The femur of a jumping robot's leg is a rocker: a coupler pulls its inner end, and its outer end throws the knee down.

Datum: the hip pin's centre, x toward the knee, z up.

- Hip: a 1 mm pin, on which the femur turns, between lugs 9.2 mm apart. The link above has a flat underside 1.35 mm from the pin's centre, with a slot 5 mm wide for the femur.
- Coupler: a 1 mm pin at x −11, z 3.2, fixed in the femur, between cheeks 6.2 mm apart.
- Knee: two 2 mm carbon rods, 12 mm long, at 4.25 mm either side of the middle. They run from x 4 to x 16, and the knee's fitting begins at x 10.
- Load: 5 N at the knee's centre, x 18, which puts up to 9 N on the coupler's pin.
- It swings from 8° above level to 48° below.
- Ten a year, dry indoor use.

Five newtons at 18 mm bend the femur with 90 N mm at the hip. An arm 4.6 mm wide and 3.3 mm thick, less the pin's hole, has a section modulus of 8 mm³, so it sees about 11 MPa. Printed resin carries that, and it forms the small bosses without tooling. It is printed with the rod sockets up.

The arm passes the 5 mm slot with 0.2 mm a side. Only a slim hub spreads to 8.8 mm between the lugs. Its radius is 1.15 mm, because the link's underside is 1.35 mm away. That leaves 0.55 mm of wall round a 1.2 mm running hole.

At the inner end a boss 5.8 mm wide holds the coupler's pin in a 1.1 mm hole, glued along the whole of that hole. A 0.8 mm hole from above lets thin glue wick in.

Past the hip the arm widens to 12 mm, to take both rods in sockets 2.1 mm wide and 4 mm deep. It ends at x 8, which leaves 2 mm to the knee's fitting.

The part in FreeCAD (millimetres):

```python
"""Femur."""

import FreeCAD as App
import Part
from FreeCAD import Vector

LINK_W = 12
ROD_D, ROD_Y = 2, 4.25  # the rods lie in pairs, one behind the other
GLUE = 0.1  # room for glue, on the diameter
SOCKET_D = ROD_D + GLUE
VENT_D = 0.8  # lets thin glue in to the coupler's pin
LUG_T = 1.4
PIN_GLUED = 1.1
PIN_FREE = 1.2
COUPLER_Y = 3.1
FEMUR_L, FEMUR_T, FEMUR_ARM_W = 18, 3.3, 4.6  # hip to knee
FEMUR_TAIL, FEMUR_FORK, FEMUR_END = 13, 3.4, 8  # from the hip
CRANK_X, CRANK_Z, CRANK_R = -11, 3.2, 1.5  # the coupler's pin on the femur
HUB_R, SIDE_PLAY = 1.15, 0.2
HUB_W, CRANK_W = LINK_W - 2 * (LUG_T + SIDE_PLAY), 2 * (COUPLER_Y - SIDE_PLAY)
KNEE_L, KNEE_SOCKET = 8, 6
FEMUR_ROD = 12
ALONG_Y = Vector(0, 1, 0)


def bore(part, mouth, way, d, depth, lead_in):
    """Cuts a hole with a lead-in from the part."""
    part = part.cut(Part.makeCylinder(d / 2, depth, mouth, way))
    if lead_in:
        part = part.cut(Part.makeCone(d / 2 + lead_in, d / 2, lead_in, mouth, way))
    return part


def cross_hole(part, x, z, d, width, lead_in):
    """Cuts a hole along y, with a lead-in at each mouth."""
    part = part.cut(Part.makeCylinder(d / 2, width, Vector(x, -width / 2, z), ALONG_Y))
    for side in (-1, 1):
        mouth = Vector(x, side * width / 2, z)
        part = part.cut(Part.makeCone(d / 2 + lead_in, d / 2, lead_in, mouth, ALONG_Y * -side))
    return part


def rod_sockets(part, x, z, way, depth):
    for side in (-1, 1):
        part = bore(part, Vector(x, side * ROD_Y, z), Vector(way, 0, 0), SOCKET_D, depth, 0.2)
    return part


edge = [(-FEMUR_TAIL, FEMUR_ARM_W / 2), (FEMUR_FORK - 1, FEMUR_ARM_W / 2), (FEMUR_FORK, LINK_W / 2), (FEMUR_END, LINK_W / 2)]
points = [Vector(x, -y, -FEMUR_T / 2) for x, y in edge] + [Vector(x, y, -FEMUR_T / 2) for x, y in reversed(edge)]
femur = Part.Face(Part.makePolygon(points + points[:1])).extrude(Vector(0, 0, FEMUR_T))

# the two edges along y at the tail
tail_edges = [
    e for e in femur.Edges
    if abs(e.CenterOfMass.x + FEMUR_TAIL) < 1e-4 and abs(e.CenterOfMass.y) < 1e-4
]
femur = femur.makeFillet(1, tail_edges)

hub = Part.makeCylinder(HUB_R, HUB_W, Vector(0, -HUB_W / 2, 0), ALONG_Y)
femur = femur.fuse(hub).removeSplitter()

left, right = CRANK_X - CRANK_R, CRANK_X + CRANK_R
y = -CRANK_W / 2
sides = Part.makePolygon([Vector(left, y, CRANK_Z), Vector(left, y, 0), Vector(right, y, 0), Vector(right, y, CRANK_Z)])
top = Part.Arc(Vector(right, y, CRANK_Z), Vector(CRANK_X, y, CRANK_Z + CRANK_R), Vector(left, y, CRANK_Z)).toShape()
crank = Part.Face(Part.Wire(sides.Edges + [top])).extrude(Vector(0, CRANK_W, 0))
femur = femur.fuse(crank).removeSplitter()

femur = cross_hole(femur, 0, 0, PIN_FREE, HUB_W, 0.15)
femur = cross_hole(femur, CRANK_X, CRANK_Z, PIN_GLUED, CRANK_W, 0.2)
femur = bore(femur, Vector(CRANK_X, 0, CRANK_Z + CRANK_R), Vector(0, 0, -1), VENT_D, CRANK_R, 0)  # thin glue wicks along the pin from here
femur = rod_sockets(femur, FEMUR_END, 0, -1, FEMUR_ROD - KNEE_SOCKET - (FEMUR_L - KNEE_L - FEMUR_END))

result = femur
Part.show(result)
```
